- An upright post that carries the swinging side brush of a street sweeper. 300 a year.
- Top: the underside of a 40 mm wide chassis tube. All heights are measured down from there.
- Pivot: an upright axis 42.5 mm ahead of the tube's centreline, held by two 8 mm lugs at 132–140 and 290–298. Their flat, 36 mm wide roots end 30 behind the axis.
- Outer side, 22.5 from the pivot's plane: a stop plate bears at 150–208, and a spring post with M8 thread sits at 226.
- Inner side, also 22.5 from that plane: a buffer arm is welded on at 222.
- Worst load: the machine pushes one brush against a wall with 1.5 kN, acting 322 down.
- Road splash and grit.

The wall push makes 1.5 kN × 0.322 m = 480 N m at the top weld. A solid 45 × 25 mm S235 bar has 4,690 mm³ in that direction, so it sees about 102 MPa.

Solid bar also gives flat faces where they are needed. The 45 mm width puts both sides 22.5 from the pivot's plane, for the stop and the buffer arm. The 25 mm depth sits within the tube above and brings the front face to the lugs' roots. The M8 thread for the spring post goes 16 mm into solid steel, which a thin tube would not offer.

The bar is sawn square at 298 mm, level with the lower lug, then drilled, tapped and tumbled before welding.

The model, in CadQuery:

```python
"""Brush hanger. z = 0 is its lower end, 298 below the chassis tube, and z points up; +y is the outer side.
DECK_Z, LUG_Z and the spring's heights are measured from the ground."""

import cadquery as cq

RAIL_W = 40
DECK_Z = 480
KNUCKLE = 45
RETURN_SPRING = [(1037.5, 214), (1145, 214)]

LUG_Z = (142, 300)
HANGER_T = 25

hanger = (
    cq.Workplane("XY")
    .rect(HANGER_T, KNUCKLE)
    .extrude(DECK_Z - RAIL_W - LUG_Z[0])
    .copyWorkplane(cq.Workplane("XZ", origin=(0, KNUCKLE / 2, 0)))
    .moveTo(0, RETURN_SPRING[0][1] - LUG_Z[0])
    .circle(8 / 2)
    .cutBlind(16)
)

result = hanger
```
